- Gives the lower edge of a robot's plastic cover something to be screwed to. The cover is 3 mm vacuum-formed ABS; its foot has no inward flange, which would lock it on its mould.
- Datum: screw axis at the top of the bumper rail; y toward the robot's middle, z up, mm.
- Rail: level top at z 0, reaching from y −7.5 to 7.5. An M5 screw comes up through it and ends at z 7.
- Cover: its lower edge lies at z 1. Its inner face stands at y −8.0 there and leans in by 3°. It is flat here.
- Load: a person may tug the cover upward with 200 N at this point.
- The screw must stand repeated removal.
- 1,200 a year, four per robot.

Solvent joins ABS to ABS without screws through the visible skin, so the block is ABS too. It is sawn from square bar, which needs no mould.

The front is mitred to the cover's 3°, so the block touches it over 20 × 19 mm. A tug of 200 N gives 200 / 380 = 0.5 MPa of shear in the joint. The foot is square and stands on the rail, so tightening the screw pulls the cover down onto a firm stop.

Threads in ABS would wear with repeated removal. The block therefore takes a heat-set M5 insert, 8 mm long, from below; the screw fills 7 mm of it. The hole is 6.4 mm wide, to suit the usual M5 insert; a 6 mm hole would be 0.4 mm too small, and the insert would push molten plastic out onto the foot. The hole runs right through, which suits plain drilling. Behind it the block reaches 8 mm from the axis, so 8 − 3.2 = 4.8 mm of plastic remains round the 6.4 mm hole there.

The part in build123d (millimetres):

```python
"""Shell block. Is solvent-welded into the foot of a shell and stands on the bumper rail. Its screw lies on the z axis, the shell toward -y."""

import math
from build123d import *

WALL = 3
SHELL_W = 238
SHELL_Z = 53
SHELL_LEAN = 3
SHELL_BLOCK = (20, 20, 8)
SHELL_INSERT = (6.4, 8)  # hole for a heat-set M5 insert, and the insert's length
PLATE = 5
FLOOR_Z = 34
RAIL_W, RAIL = 234.5, 15
RAIL_H = 13  # 1 lower than the shell's edge, so that the rail draws off under it


def cos(angle):
    return math.cos(math.radians(angle))


def tan(angle):
    return math.tan(math.radians(angle))


FLOOR_TOP = FLOOR_Z + PLATE
RAIL_TOP = FLOOR_TOP + RAIL_H


def shell_half(z, inset=0):
    return SHELL_W - inset - (z - SHELL_Z) * tan(SHELL_LEAN)


RAIL_MID = RAIL_W - RAIL / 2
SHELL_BLOCK_NOSE = shell_half(RAIL_TOP, WALL / cos(SHELL_LEAN)) - RAIL_MID


def level(z):
    """Sketch in x and y; extrudes upward."""
    return Plane.XY.offset(z)


def beside(x):
    """Sketch in y and z; extrudes toward +x."""
    return Plane.YZ.offset(x)


def discs(plane, points, d):
    with BuildSketch(plane, mode=Mode.PRIVATE) as circles:
        with Locations(*points):
            Circle(d / 2)
    return circles.sketch


def holes(plane, points, d, depth):
    """Holes that go in against the plane's normal."""
    extrude(discs(plane, points, d), amount=-depth, mode=Mode.SUBTRACT)


width, height, back = SHELL_BLOCK
with BuildPart() as block:
    with BuildSketch(beside(0)):
        Polygon((-SHELL_BLOCK_NOSE, 0), (back, 0), (back, height), (height * tan(SHELL_LEAN) - SHELL_BLOCK_NOSE, height), align=None)
    extrude(amount=width / 2, both=True)
    holes(level(height), [(0, 0)], SHELL_INSERT[0], height)

result = block.part
```
